Seal between a robot's hollow forearm and its side covers, one on each side.

Datum: the wrist axis; x toward the elbow, z up.

- Rim outline, as arcs joined by tangent straight lines: radius 35 about (0, 0); 399 about (140, ±350); 7 about (206, ±39). The cover's wall is 3.5 mm thick at its rim.
- M3 cover screws at (−31.3, 0), (15, ±32.5), (96, ±42), (156, ±44) and (208, ±36), on bosses.
- Each cover has two open M3 threads, at (208, 30) and (−31, −5.5), for jacking it off. They must be shut in service; the casting has a land behind each.
- A round cap, 54.8 mm across and cut flat at x = −26, stands in the opening about the datum. The cover's face is recessed round it, 56 mm across.
- Gap between the closed faces: 0.8 mm.
- Oil mist and clean rooms; 1,600 a year.

The wall allows only a narrow seal, so the gasket is a strip along the rim: 0.2 mm proud outside and 4 mm wide inside the outline. It is die cut from 1 mm NBR, which resists oil and is squeezed by a fifth in the 0.8 mm gap.

At the screws the strip widens to an eye of 5 mm radius. A 3.4 mm slot runs from each screw to the outer edge, so the seal passes on the inner side of the screw with 3.3 mm of rubber. The front eye ends at x = −26.3, just clear of the flattened cap. The cover's recess reaches out to x = −28, though, and the screw's hole begins at x = −29.6, so only 1.6 mm of the rubber is clamped there. This is the narrowest place of the seal.

Two tabs of 4 mm radius lie under the jacking threads. Clamped on the casting's lands, they shut the holes without plugs. A jacking screw then bears on the land through the rubber, so the tab may need renewing. Turned over about the x axis, the same gasket fits the other side.

CAD program (FreeCAD, mm):

```python
"""Forearm gasket, drawn flat: y here is the brief's z, and the thickness runs along z."""

import math
import FreeCAD as App
import Part
from FreeCAD import Vector

GASKET = 1
CLEAR = {3: 3.4, 4: 4.5, 5: 5.5, 6: 6.6, 8: 9}
FORE_OUTLINE = [(0, 0, 35), (140, 350, 399), (206, -39, 7), (206, 39, 7), (140, -350, 399)]
FORE_SCREWS = [(-31.3, 0, 180), *[(x, way * z, way * a) for x, z, a in ((15, 32.5, 97), (96, 42, 96), (156, 44, 88), (208, 36, 0)) for way in (-1, 1)]]
FORE_JACKS = [(208, 30, 0), (-31, -5.5, 180)]


def chain(circles, inset=0):
    """Lines and arcs laid anticlockwise round circles (u, v, r) like a belt; a negative r is a hollow."""
    def point(circle, angle):
        return Vector(circle[0] + (circle[2] - inset) * math.cos(angle), circle[1] + (circle[2] - inset) * math.sin(angle), 0)

    pairs = list(zip(circles, [*circles[1:], circles[0]]))
    normals = [math.atan2(b[1] - a[1], b[0] - a[0]) - math.acos((a[2] - b[2]) / math.dist(a[:2], b[:2])) for a, b in pairs]
    edges = []
    for k, (a, b) in enumerate(pairs):
        swept = (normals[k] - normals[k - 1]) % math.tau - math.tau * (a[2] < 0)
        edges.append(Part.Arc(*(point(a, normals[k] - share * swept) for share in (1, 0.5, 0))).toShape())
        edges.append(Part.LineSegment(point(a, normals[k]), point(b, normals[k])).toShape())
    return Part.Face(Part.Wire(edges))


def pad(spot, r):
    """Round pad at a spot (x, y, angle), its seam turned towards the outer edge."""
    x, y, angle = spot
    return Part.makeCylinder(r, GASKET, Vector(x, y, 0)).rotated(Vector(x, y, 0), Vector(0, 0, 1), angle)


def notch(spot, d):
    """Screw slot from a spot (x, y, angle) out through the outer edge."""
    x, y, angle = spot
    r = d / 2
    end = Part.Arc(Vector(0, r, 0), Vector(-r, 0, 0), Vector(0, -r, 0)).toShape()
    sides = Part.makePolygon([Vector(0, -r, 0), Vector(10, -r, 0), Vector(10, r, 0), Vector(0, r, 0)])
    slot = Part.Face(Part.Wire([end, *sides.Edges])).extrude(Vector(0, 0, GASKET))
    slot.Placement = App.Placement(Vector(x, y, 0), App.Rotation(Vector(0, 0, 1), angle))
    return slot


outline = chain(FORE_OUTLINE, -0.2).extrude(Vector(0, 0, GASKET))
opening = chain(FORE_OUTLINE, 4).extrude(Vector(0, 0, GASKET))
screws = FORE_SCREWS
m = 3
jacks = FORE_JACKS

# The pads stand into the opening
pads = [pad(s, CLEAR[m] / 2 + 3.3) for s in screws] + [pad(j, m + 1) for j in jacks]
rubber = outline.cut(opening.cut(pads))
rubber = rubber.cut([notch(s, CLEAR[m]) for s in screws])

result = rubber.removeSplitter()
Part.show(result)
```
